In a wafer robot's lift, this part carries the turning drive and takes the ball screw's thrust. Positions are in mm from the turning axis and the part's top, y to the rear.
- Reducer, from above: body 90, flange 110, eight M4 screws on a 101 circle, the first at 22.5°.
- Ball nut, from below, at (0, 98): screw 16; M5 screws on a 38 circle, 22.5° either side of the x axis.
- Side cheeks at x ±78.5: M5 screws at y −40, 0, 40, height −7.5.
- Below, tapped M5: a 10 thick cross web at (±40, 52); 14 mm motor pillars at (±40, −52), (±40, −90).
- Above: turn stop, M5 screws at (±13, 64); 15 mm buffers strike at ±(62, 72).
- Thrust 2,100 N peak, up or down; turning torque 85 N m peak.
- Room: y −97.5 to 129.
- 300 a year.

Thrust arrives 98 mm behind the turning axis, while the cheeks hold the part at its sides. The web below is the last support before the nut, and from its screws, whose sunk heads leave 138 mm of width, the deck overhangs by 46 mm. With a thickness of 15 mm that gives 2,100 × 46 / (138 × 15² / 6) = 19 MPa, which is low for 6061-T6.

The same 15 mm leaves 5 mm above and below each M5 thread in the side faces.

The deck fills the 157 mm between the cheeks. Beyond y = ±80 it narrows toward the nut at the rear and the motor's pillars in front, since nothing needs the corners. The reducer's body drops into a 90.04 mm bore, which centres it, and its flange lies on top. The ball screw passes through a 20 mm hole with 2 mm all round.

It is milled from plate in two set-ups, and the threads in its sides are drilled in a jig.

CAD program (CadQuery, mm):

```python
"""Carriage deck. Its underside is z = 0; the brief's heights count from its top, at z = 15."""

import math
import cadquery as cq

CLEARANCE = {2: 2.4, 3: 3.4, 4: 4.5, 5: 5.5, 8: 9}
COUNTERBORE = {3: 6, 4: 8, 5: 9.5, 8: 14}
HEAD_SINK = 0.3  # cap heads lie this far under the face
PILOT_PLAY = 0.04  # the bore is so much wider than the reducer's body
BODY_W = 262
SKIN = 1.5
INSIDE = BODY_W / 2 - SKIN
UPRIGHT_T = 16
TURN_REDUCER_BODY, TURN_REDUCER_CIRCLE = 90, 101
RAIL_SEAT = 1
BLOCK_H = 24
RAIL_X = INSIDE - UPRIGHT_T + RAIL_SEAT
SCREW_D = 16
SCREW_Y = 98
NUT_CIRCLE = 38
CHEEK_T = 11.5
BLOCK_SHIM_T = 0.5
CHEEK_X = RAIL_X - BLOCK_H - BLOCK_SHIM_T - CHEEK_T
DECK_T = 15
DECK_SIDE, DECK_FRONT, DECK_REAR, DECK_SCREW_Y = 80, (50, -97), (28, 122), (-40, 0, 40)
WEB_Y = 52
WEB_SCREW_X = 40
MOTOR_PILLARS = [(x, y) for x in (-40, 40) for y in (-52, -90)]
STOP_R = 64
STOP_SCREWS = [(-13, 0), (13, 0)]


def polar(r, angle, at=(0, 0)):
    return at[0] + r * math.cos(math.radians(angle)), at[1] + r * math.sin(math.radians(angle))


SCREW_AT = (0, SCREW_Y)
SIDES = (-1, 1)
NUT_SCREWS = [polar(NUT_CIRCLE / 2, a, SCREW_AT) for a in (22.5, 157.5, 202.5, 337.5)]
WEB_TOP_SCREWS = [(s * WEB_SCREW_X, WEB_Y) for s in SIDES]


def make_carriage_deck():
    half = [DECK_FRONT, (CHEEK_X, -DECK_SIDE), (CHEEK_X, DECK_SIDE), DECK_REAR]
    deck = (
        cq.Workplane("XY")
        .polyline(half + [(-x, y) for x, y in reversed(half)])
        .close()
        .extrude(DECK_T)
        .edges("|Z")
        .fillet(6)
        .faces(">Z")
        .workplane(origin=(0, 0, 0))
        .pushPoints([(0, 0)])
        .hole(TURN_REDUCER_BODY + PILOT_PLAY)
        .polarArray(TURN_REDUCER_CIRCLE / 2, 22.5, 360, 8)
        .hole(4)
        .pushPoints([SCREW_AT])
        .hole(SCREW_D + 4)
        .pushPoints(NUT_SCREWS + [(x, STOP_R) for x, _ in STOP_SCREWS])
        .hole(5)
        .pushPoints(MOTOR_PILLARS + WEB_TOP_SCREWS)
        .cboreHole(CLEARANCE[5], COUNTERBORE[5], 5 + HEAD_SINK)
    )
    for s in SIDES:
        deck = deck.cut(
            cq.Workplane("YZ", origin=(s * CHEEK_X, 0, DECK_T / 2))
            .pushPoints([(y, 0) for y in DECK_SCREW_Y])
            .circle(5 / 2)
            .extrude(-s * 13)
        )
    return deck


result = make_carriage_deck()
```
